This is the housing tube of an electric cylinder. It joins two end covers, and a piston runs inside it. Sizes are from the axis.
- The covers' joint faces are 199 mm apart. Each cover centres with a step 49.95 mm across and 4 long, and is held by four M8 screws on a 46.5 mm square that enter up to 21.5 mm.
- The covers are 64 mm square with rounded corner lobes; nothing may stand proud of them.
- Guide rings on the piston are 49.95 mm across.
- Two keys on the piston, 9.92 mm wide, point at opposite corners and reach out to 26.5 mm. Each presses sideways with 93 N. The piston may turn 0.15° either way.
- Magnetic switches sit on top. Their clamps hook into 90° grooves 19 mm either side of the centre line, with roots at 29 mm.
- Axial load 5,000 N both ways; greased; 5 to 50 °C.
- 1,500 a year.

Almost everything asked for runs the full length, so at 1,500 a year one extrusion die pays. Aluminium 6063-T6 extrudes well and lets the magnet's field through to the switches.

The bore is 50 mm, with 3 mm of wall at the bulged sides. The four screw channels come out of the die at 6.8 mm, M8 core size, so the ends only need tapping, 25 mm deep. Each screw carries 5,000 / 4 = 1,250 N.

The keyways are 10 mm wide and reach 27 mm from the axis, 0.5 clear of the keys. The play of 0.08 mm lets the piston turn 0.04 / 26.2 rad = 0.09°. Between keyway and tapped hole 32.9 − 4 − 27 = 1.9 mm remains, so the keyway cannot go much deeper.

Bore and keyways are broached in one pull and the bore is honed, then the barrel is anodised. A 0.5 mm chamfer at each end leads the guide rings in. The outline stays inside that of the covers all round.

The part in OpenSCAD (millimetres):

```openscad
// Barrel.

$fn = 144;

eps = 0.01;
EDGE = 0.5;
SIDE = 64;
BULGE_D = 57;
BARREL_INSET = 0.5;
SQUARE = 46.5;  // ISO 15552 size 50
VALLEY_ANGLE = 27.5;
VALLEY_R = 2.5;
CREASE = 19.5;
VEE_OFFSET = 19;  // grooves for switch clamps
VEE_ROOT = 29;
VEE_HIGH = 3.5;
BODY_L = 263;
FRONT_L = 30;
REAR_L = 34;
BARREL_L = BODY_L - FRONT_L - REAR_L;
BORE = 50;
KEYWAY_W = 10;
KEYWAY_TOP = 27;
KEY_TURNS = [45, 225];  // in opposite lobes: they take the torque on the piston as a couple
M8 = 8;
M8_CORE = 6.8;
BARREL_THREAD_L = 25;

function polar(r, angle) = r * [cos(angle), sin(angle)];

module corners() {
    for (x = [-1, 1], y = [-1, 1])
        translate([x * SQUARE / 2, y * SQUARE / 2]) children();
}

module vee_places() {
    for (k = [0:3], x = [-VEE_OFFSET, VEE_OFFSET])
        rotate(90 * k) translate([x, VEE_ROOT]) children();
}

module both_ends() {
    children();
    translate([0, 0, BARREL_L]) mirror([0, 0, 1]) children();
}

// Four corner lobes, three bulged sides and a flat top.
module lobed_section(inset = 0) {
    lobe_r = (SIDE - SQUARE) / 2 - inset;
    bulge_r = BULGE_D / 2 - inset;
    flat = SIDE / 2 - inset;

    // fills the valleys between lobes and bulges
    offset(r = -(VALLEY_R + inset)) offset(delta = VALLEY_R + inset)
        union() {
            circle(bulge_r);
            for (k = [0:3])
                rotate(90 * k)
                    hull() {
                        translate([SQUARE / 2, SQUARE / 2]) circle(lobe_r);
                        polygon([
                            [0, 0],
                            polar(bulge_r, VALLEY_ANGLE),
                            [flat, CREASE],
                            [CREASE, flat],
                            polar(bulge_r, 90 - VALLEY_ANGLE)
                        ]);
                    }
            translate([-SQUARE / 2, 0]) square([SQUARE, flat]);
        }
}

module barrel_section(inset, bore, hole) {
    difference() {
        lobed_section(inset);
        vee_places()
            polygon([[0, 0], [VEE_HIGH, VEE_HIGH], [-VEE_HIGH, VEE_HIGH]]);
        circle(d = bore);
        corners() circle(d = hole);
    }
}

module keyways() {
    for (angle = KEY_TURNS)
        rotate(angle)
            translate([-KEYWAY_W / 2, 0])
                offset(r = EDGE) offset(delta = -EDGE)
                    square([KEYWAY_W, KEYWAY_TOP]);
}

module barrel() {
    difference() {
        linear_extrude(BARREL_L)
            difference() {
                barrel_section(BARREL_INSET, BORE, M8_CORE);
                keyways();
            }
        both_ends() {
            corners()
                translate([0, 0, -eps])
                    cylinder(d = M8, h = BARREL_THREAD_L + eps);
            // lead-in for the guide rings
            translate([0, 0, -eps])
                cylinder(r1 = BORE / 2 + EDGE + eps, r2 = BORE / 2 - EDGE, h = 2 * EDGE + eps);
        }
    }
}

barrel();
```
